- Needed: 6,000 a year, two in each air manifold.
- It clamps a valve under a drilled aluminium block and passes air from the block into the valve.
- Heights run down from the seat under its head.
- Block: 9.9 mm bore, crossed at 9 mm by an 11.8 mm air gallery. The seat is the floor of a recess 17 mm across and 1 mm deep.
- Seals, in pockets 1.15 mm deep: an O-ring 9.5 × 1.5 in that seat, pocket 12.3 mm across; one 11 × 1.5 in the block's underside, pocket 13.7 mm across.
- Valve: face at 19 mm, with a G 1/8 port usable to 6 mm below it.
- The valve's port may lie 0.2 mm off the bore's axis.
- Air: 10 bar. At least 19.6 mm² both through the bolt and past it along the gallery, at any angle of the bolt.
- Tightened to 5 Nm with a torque spanner, which pulls about 2,600 N.
- Headroom above the seat: 8 mm.
- Oil mist, -10 to +60 °C.

Free-cutting brass C360 suits a part that is nearly all turning and drilling. Hexagon stock of 14 mm gives the spanner flats, and its 16.2 mm corners clear the recess. Nickel plating covers the brass.

A 13.8 mm washer face lands outside the seal pocket and keeps the corners off the seat. Below it the shank necks to 8.3 mm. A 9.5 mm shank there would leave 55 mm³ for a ring of 61 mm³.

The 9.5 mm shoulders float 0.2 mm each way in the bore. Between them an 8.2 mm waist leaves 21.1 mm² along the gallery. Two 2.8 mm cross holes, 24.6 mm² in all, feed a 5 mm blind bore of 19.6 mm².

The weakest section, beside a cross hole, is 23.9 mm² and carries 109 N/mm² in tension. The tip reaches 5 mm into the valve, and its thread ends in a relief just inside the block.

The model, in build123d:

```python
"""Hollow bolt."""

from math import radians, tan
from build123d import *

G18_D = 9.728
BAR_H = 20
RECESS_DEPTH = 1
HEAD_AF = 14
HEAD_H = 4.5
HEAD_TOP_D = 13.8
HEAD_CHAMFER_ANGLE = 30
HEAD_FILLET_R = 0.4
WASHER_FACE_D = 13.8
WASHER_FACE_H = 0.7  # keeps the hexagon's corners off the anodised seat
TIP_OUT = 5
TIP_D = 8
TIP_ANGLE = 30
TIP_CHAMFER_L = (G18_D - TIP_D) / 2 / tan(radians(TIP_ANGLE))
SHANK_L = BAR_H - RECESS_DEPTH + TIP_OUT
THREAD_L = TIP_OUT + 0.3  # the full thread goes on past the valve's face
SHOULDER_D = 9.5  # floats in the cross bore to find the valve's port
NECK_D = 8.3  # under the thread's root
NECK_L = 1.4
NECK_RAMP = (SHOULDER_D - NECK_D) / 2
RELIEF_Z = -SHANK_L + THREAD_L + (G18_D - NECK_D) / 2
WAIST_D = 8.2  # lets the air pass on both sides
WAIST_L = 11
WAIST_RAMP = (SHOULDER_D - WAIST_D) / 2
WAIST_Z = RECESS_DEPTH - BAR_H / 2
CROSS_HOLE_D = 2.8  # two small holes weaken the waist less than one large one
CROSS_HOLE_PITCH = 4.5
CROSS_HOLE_Z = [WAIST_Z + side * CROSS_HOLE_PITCH / 2 for side in (-1, 1)]
BORE_D = 5  # the valve's nominal bore
BORE_DEPTH = 19.5
BORE_MOUTH_D = 5.8
DRILL_POINT_ANGLE = 140
BORE_POINT_L = BORE_D / 2 / tan(radians(DRILL_POINT_ANGLE / 2))
SHANK_OUTLINE = [
    (TIP_D, -SHANK_L),
    (G18_D, -SHANK_L + TIP_CHAMFER_L),  # thread
    (G18_D, -SHANK_L + THREAD_L),
    (NECK_D, RELIEF_Z),  # thread relief
    (NECK_D, RELIEF_Z + NECK_L),
    (SHOULDER_D, RELIEF_Z + NECK_L + NECK_RAMP),  # lower shoulder
    (SHOULDER_D, WAIST_Z - WAIST_L / 2 - WAIST_RAMP),
    (WAIST_D, WAIST_Z - WAIST_L / 2),  # waist
    (WAIST_D, WAIST_Z + WAIST_L / 2),
    (SHOULDER_D, WAIST_Z + WAIST_L / 2 + WAIST_RAMP),  # upper shoulder
    (SHOULDER_D, -NECK_L - NECK_RAMP),
    (NECK_D, -NECK_L),  # neck of the head seal
    (NECK_D, 0),
]

with BuildPart() as bolt:
    # Hexagon head, its corners turned off to a cone
    with BuildSketch(Plane.XY.offset(WASHER_FACE_H)):
        RegularPolygon(HEAD_AF / 2, 6, major_radius=False)
    extrude(amount=HEAD_H - WASHER_FACE_H)
    with Locations((0, 0, HEAD_H / 2)):
        Cone(HEAD_TOP_D / 2 + HEAD_H / tan(radians(HEAD_CHAMFER_ANGLE)), HEAD_TOP_D / 2, HEAD_H, mode=Mode.INTERSECT)
    # Washer face
    with BuildSketch():
        Circle(WASHER_FACE_D / 2)
    extrude(amount=WASHER_FACE_H)
    # Shank, with the G 1/8 thread at its tip
    with BuildSketch(Plane.XZ):
        Polygon((0, 0), (0, -SHANK_L), *[(d / 2, z) for d, z in SHANK_OUTLINE], align=None)
    revolve(axis=Axis.Z)
    fillet(bolt.edges().filter_by(GeomType.CIRCLE).sort_by_distance((0, 0, 0))[0], HEAD_FILLET_R)
    # Blind bore from the tip
    with BuildSketch(Plane.XZ.shift_origin((0, 0, -SHANK_L))):
        Polygon((0, 0), (BORE_MOUTH_D / 2, 0), (BORE_D / 2, (BORE_MOUTH_D - BORE_D) / 2),
                (BORE_D / 2, BORE_DEPTH), (0, BORE_DEPTH + BORE_POINT_L), align=None)
    revolve(axis=Axis.Z, mode=Mode.SUBTRACT)
    # Cross holes through the waist
    with Locations([Plane.XZ.shift_origin((0, 0, z)) for z in CROSS_HOLE_Z]):
        Hole(CROSS_HOLE_D / 2)

result = bolt.part
```
